Water leaves the soft beating valve of a pool cleaner through this tube, at 1.2 L/s and up to 0.3 bar of suction, and the valve's surroundings must feel that suction too, through the ring gap outside the tube. Taking distances up the axis from the foot's centre, the valve's soft neck has a 29 mm bore from 140 to 165 and is clamped by a ring at 147 to 152; a fixed outer tube, 43 mm inside narrowing to 38 mm, ends at 371, and a swivel with a 33.4 mm bore covers the top from 360 upward. The owner changes the valve without tools: with the swivel off, a wet hand must push the tube down and later pull it home from the top, the valve hanging on it. Yearly need: 30,000.

The tube has to plug into a soft neck, stand out where a hand can reach it, and leak suction on purpose. It is an ABS moulding, 29 mm outside and 251 mm long, from 140 to 391.

That leaves 20 mm above the outer tube to hold. Three rounded beads, 0.6 mm proud, give a wet hand its grip there.

Near the lower end a barb stands 0.35 mm proud. Its long ramp slips into the neck, and its short back face catches below the clamping ring.

Two cores meet in the middle, each with 0.6° of draft. The bore is therefore 26.2 mm at the ends and 23.6 mm halfway, and the wall grows from 1.4 to 2.7 mm.

Two 8 mm holes at 330 pass suction into the ring gap, about 100 mm² in all. More passes round the open top, where the beads leave 1.6 mm to the swivel.

The model, in FreeCAD:

```python
"""Inner tube."""

import math
import FreeCAD as App
import Part
from FreeCAD import Vector

CORE_DRAFT = 0.6
CORE_SLOPE = math.tan(math.radians(CORE_DRAFT))
INNER_R, INNER_BORE, INNER_FROM, INNER_TO = 14.5, 13.1, 140, 391
BLEED_D, BLEED_U = 8, 330  # the chamber feels the suction through these two holes, and round the tube's upper end
GRIP_BEADS, TUBE_BEAD_U, TUBE_BEAD_H = (376, 381, 386), 143, 0.35


def tube_barb():
    """(r, u) of the barb that the diaphragm's neck closes over."""
    return [(INNER_R, TUBE_BEAD_U - 2), (INNER_R + TUBE_BEAD_H, TUBE_BEAD_U + 2), (INNER_R + TUBE_BEAD_H, TUBE_BEAD_U + 3), (INNER_R, TUBE_BEAD_U + 3.4)]


def inner_tube_bore():
    """(r, u): cored from both ends."""
    half = (INNER_TO - INNER_FROM) / 2
    return [(INNER_BORE, INNER_FROM), (INNER_BORE - CORE_SLOPE * half, INNER_FROM + half), (INNER_BORE, INNER_TO)]


points = [Vector(r, 0, u) for r, u in inner_tube_bore()[::-1] + [(INNER_R - 0.3, INNER_FROM)] + tube_barb()]
edges = Part.makePolygon(points).Edges
end = points[-1]
bead_half = math.sqrt(0.9**2 - 0.3**2)  # half a bead's width where it meets the tube
for u in GRIP_BEADS:  # a wet hand pulls it home by these
    start = Vector(INNER_R, 0, u - bead_half)
    edges.append(Part.LineSegment(end, start).toShape())
    end = Vector(INNER_R, 0, u + bead_half)
    edges.append(Part.Arc(start, Vector(INNER_R - 0.3 + 0.9, 0, u), end).toShape())
edges += Part.makePolygon([end, Vector(INNER_R, 0, INNER_TO - 0.4), Vector(INNER_R - 0.4, 0, INNER_TO), points[0]]).Edges

tube = Part.Face(Part.Wire(edges)).revolve(Vector(0, 0, 0), Vector(0, 0, 1), 360)
bleed = Part.makeCylinder(BLEED_D / 2, 3 * INNER_R, Vector(0, -1.5 * INNER_R, BLEED_U), Vector(0, 1, 0))

result = tube.cut(bleed)
Part.show(result)
```
